The work table of our sealing machine hangs on a bracket at the front of a square post, and the post's wall is only 3 mm thick. Please design what takes the bracket's two M6 screws inside that tube.

Measured from the tube's lower mouth, the screws are at 85.5 and 122.5 mm, on the wall's centreline. The wall has clearance holes there. The mouth is open while the post is being built; afterwards hands reach in only through a hatch 38 mm wide in the right side, which begins 118 mm up.

A drive chain runs in the tube. Its plates come within 10.4 mm of the centreline on the left, and within 7.3 mm of the wall's inner face.

At worst, cloth on the table loads the bracket with 305 N, 188 mm in front of the wall. The bracket then pivots on its heel, 58 mm below the upper screw. The table may be taken off and refitted for service. 300 a year.

A 3 mm wall would hold only three turns of an M6 thread, and loose nuts would have to be held through the hatch, beside the chain. So one strip carries both threads and is welded in for good.

It is S235 flat bar, 15.88 x 6.35 mm, sawn to 127 mm and tapped M6 twice. The thickness gives six turns. If the upper screw takes the whole moment, it pulls with 305 N x 188 / 58 = 990 N, which six turns in steel hold easily.

The strip is much longer than its screws need. It begins 5.5 mm inside the tube's mouth, where a weld can still reach it, and runs on to 10 mm above the upper screw.

Half its width is 7.9 mm, which leaves 2.5 mm to the chain's plates at the side. It is coated together with the post, with the threads masked.

The part in CadQuery (millimetres):

```python
"""Nut strip. z is the height above the floor, where the tube's lower mouth is at 547.5; y = 0 is the wall's inner face."""

import cadquery as cq

QUARTER = 6.35
FIVE_EIGHTHS = 15.88
STEP_Z = 538
LEFT_BRACKET_SCREWS = (633, 670)
NUT_STRIP_W, NUT_STRIP_Z = FIVE_EIGHTHS, (STEP_Z + 15, LEFT_BRACKET_SCREWS[1] + 10)

# backs the thin wall under the table's screws, and is welded at the tube's mouth
result = (
    cq.Workplane("XY", origin=(0, 0, NUT_STRIP_Z[0]))
    .box(NUT_STRIP_W, QUARTER, NUT_STRIP_Z[1] - NUT_STRIP_Z[0], centered=(True, False, False))
    .cut(
        cq.Workplane("XZ")
        .pushPoints([(0, z) for z in LEFT_BRACKET_SCREWS])
        .circle(6 / 2)
        .extrude(-QUARTER)
    )
)
```
